At the end of an exoskeleton's swing link, this pulley drives a belt and also carries the pivot of the next link. Measure from the swing link's top face. The belt is HTD 5M, 9 mm wide, with its middle 6 mm above, and the pulley needs 39 teeth. The link offers four M3 threads on a 42 mm circle and a 15.8 mm hole. The next link starts 12.5 mm below the face and turns on two 6901 bearings (12 mm bore), 21.5 mm long with their spacer, whose inner rings must be clamped from below by an M5 screw and a cap. The belt pulls with up to 155 N, and the arm's weight tilts the pivot with about 9 N m. Twenty are made each year, for dry use.

Pulley and pivot share one axis, so they are one piece of 7075, and no joint between them can slip or run out. The rim is turned on a slug, the grooves are milled, and the shaft is turned last.

The lower flange, 66 mm across and 1 mm thick, is part of the pulley. The upper end stays open so that the cutter can leave the grooves; a loose flange closes it. The toothed face is 10 mm for the 9 mm belt.

A 15.7 mm shoulder passes the link and carries the bearings' inner ring. Below it the shaft is 12 mm and solid at the step: 32 x 9000 / (π x 12³) = 53 MPa. It is 0.2 mm shorter than the bearing stack, so the M5 screw clamps the rings before its cap meets the shaft.

Four curved slots, eight 8 mm holes, a 28 mm recess and an 8 mm bore down the shoulder take out weight where little load passes.

The model, in build123d:

```python
"""Large pulley."""

import math
from functools import cache
from build123d import *

UP = (0, 0, 1)
DOWN = (0, 0, -1)
CUT = Mode.SUBTRACT
BEARINGS = {"624": (4, 13, 5, 6.9), "688": (8, 16, 5, 10.6), "698": (8, 19, 6, 11.5), "6800": (10, 19, 5, 12.9),
            "6900": (10, 22, 6, 13.8), "6901": (12, 24, 6, 15.8), "6804": (20, 32, 7, 23.8)}  # bore, outside, width, inner ring
PITCH = {2.5: 0.45, 3: 0.5, 4: 0.7, 5: 0.8, 6: 1}
CLEAR = {2.5: 2.9, 3: 3.4, 4: 4.5, 5: 5.5}
LEAD_IN = 0.4
LINK_TOP = -38
BOW_TOP = -50.5
BOW_UNDER = -72
PAIR = {"688": 16, **dict.fromkeys(("6800", "6900", "6901"), BOW_TOP - BOW_UNDER)}  # over two bearings and their spacer
BELT_PITCH = 5
BELT_LAND = 0.57
LARGE_TEETH = 39
GROOVE_DEPTH, GROOVE_R, GROOVE_FLARE, GROOVE_TIP = 2.2, 1.6, 6, 0.5  # HTD 5M
LARGE_FLANGE = 66
FLANGE_T = 1
PULLEY_FACE = 10
PULLEY_H = FLANGE_T + PULLEY_FACE
LARGE_SLOTS = (21, 11, 22, 9.5)
LARGE_CIRCLE = 42
LIGHT_HOLE = 8


def polar(r, angle, centre=(0, 0)):
    return centre[0] + r * math.cos(math.radians(angle)), centre[1] + r * math.sin(math.radians(angle))


def ring(circle, count, first=0):
    return [polar(circle / 2, first + k * 360 / count) for k in range(count)]


def heading(p, q):
    return math.degrees(math.atan2(q[1] - p[1], q[0] - p[0]))


def pitch_radius(teeth):
    return teeth * BELT_PITCH / (2 * math.pi)


def at_z(z):
    return Plane.XY.offset(z)


def on_z(z, points):
    return [(x, y, z) for x, y in points]


@cache
def turned(*profile):
    """A solid of revolution about z through (radius, z)."""
    return Solid.revolve(Face(Wire.make_polygon([(r, 0, z) for r, z in profile])), 360, Axis.Z)


def boss(points, way, d, height, mode=Mode.ADD):
    with Locations(*[Plane(p, z_dir=way) for p in points]):
        Cylinder(d / 2, height, align=(Align.CENTER, Align.CENTER, Align.MIN), mode=mode)


def bore(points, way, *steps, lead=0):
    """Stepped holes in a face that looks along way; each step is (diameter, depth from the face)."""
    profile, top = [(0, 0)], 0
    for d, depth in steps:
        profile += [(d / 2 + lead, 0), (d / 2, -lead)] if lead and not top else [(d / 2, top)]
        profile.append((d / 2, top := -depth))
    with Locations(*[Plane(p, z_dir=way) for p in points]):
        add(turned(*profile, (0, top)), mode=CUT)


LARGE_SCREWS = ring(LARGE_CIRCLE, 4)
LARGE_LIGHTS = [polar(LARGE_CIRCLE / 2, angle) for angle in range(0, 360, 30) if angle % 90]


def groove_side(teeth):
    """One side of an HTD 5M groove that looks along x: the middle of its floor's arc, the ends of its flank, the middle of its tip's arc, and where that meets the rim."""
    r = pitch_radius(teeth) - BELT_LAND
    floor = (r - GROOVE_DEPTH + GROOVE_R, 0)
    start, way = Vector(polar(GROOVE_R + GROOVE_TIP, 90 + GROOVE_FLARE, floor)), Vector(polar(1, GROOVE_FLARE))
    flank = math.sqrt(start.dot(way) ** 2 + (r - GROOVE_TIP) ** 2 - start.dot(start)) - start.dot(way)
    tip = tuple(start + way * flank)[:2]
    return floor, polar(GROOVE_R, 90 + GROOVE_FLARE, floor), polar(GROOVE_TIP, GROOVE_FLARE - 90, tip), tip, polar(r, heading((0, 0), tip))


def pulley_teeth(teeth):
    """The toothed section of an HTD 5M pulley; a groove looks along x."""
    r, pitch = pitch_radius(teeth) - BELT_LAND, 360 / teeth
    floor, low, high, tip, rim = groove_side(teeth)
    side = [Edge.make_line(low, high), Edge.make_three_point_arc(high, polar(GROOVE_TIP, -45, tip), rim)]
    one = side + [edge.mirror(Plane.XZ) for edge in side] + [Edge.make_three_point_arc((low[0], -low[1]), (r - GROOVE_DEPTH, 0), low),
                                                             Edge.make_three_point_arc(rim, polar(r, pitch / 2), polar(r, pitch - heading((0, 0), rim)))]
    return at_z(FLANGE_T) * Face(Wire([edge.rotate(Axis.Z, k * pitch) for k in range(teeth) for edge in one]))


SHAFT_L = PAIR["6800"] - 0.2
SHAFT_THREAD, SHAFT_SINK = (5, 11, 13), 0.8  # M5, how deep it is tapped and drilled; room for the screw's cone
LARGE_SHAFT = ("6901", LINK_TOP - BOW_TOP)


def pulley_shaft(bearing, shoulder):
    d, land = BEARINGS[bearing][0], BEARINGS[bearing][3] - 0.1
    return [(0, 0), (land / 2, 0), (land / 2, -shoulder), (d / 2, -shoulder), (d / 2, LEAD_IN - shoulder - SHAFT_L), (d / 2 - LEAD_IN, -shoulder - SHAFT_L), (0, -shoulder - SHAFT_L)]


def pulley_slot(r, width, half):
    with BuildSketch() as slot:
        SlotArc(Edge.make_three_point_arc(*[polar(r, 45 + angle) for angle in (-half, 0, half)]), width)
    return slot.sketch


def pulley(teeth, flange, slots, shaft=None):
    boss([(0, 0, 0)], UP, flange, FLANGE_T)
    extrude(pulley_teeth(teeth), amount=PULLEY_FACE, dir=UP)
    for angle in range(0, 360, 90):
        extrude(Location((0, 0, PULLEY_H), (0, 0, angle)) * pulley_slot(*slots[:3]), amount=slots[3], dir=DOWN, mode=CUT)
    if shaft:
        add(turned(*pulley_shaft(*shaft)))
        bore([(0, 0, -shaft[1] - SHAFT_L)], DOWN, SHAFT_THREAD[:2], (SHAFT_THREAD[0] - PITCH[5], SHAFT_THREAD[2]), lead=SHAFT_SINK)


LARGE_RECESS = (28, 7)
LARGE_HOLLOW = [(8, 22)]


@cache
def make_large_pulley():
    with BuildPart() as wheel:
        pulley(LARGE_TEETH, LARGE_FLANGE, LARGE_SLOTS, LARGE_SHAFT)
        bore([(0, 0, PULLEY_H)], UP, LARGE_RECESS, *LARGE_HOLLOW)
        bore(on_z(PULLEY_H, LARGE_SCREWS), UP, (CLEAR[3], PULLEY_H))
        bore(on_z(PULLEY_H, LARGE_LIGHTS), UP, (LIGHT_HOLE, PULLEY_H))
    return wheel.part


result = make_large_pulley()
```
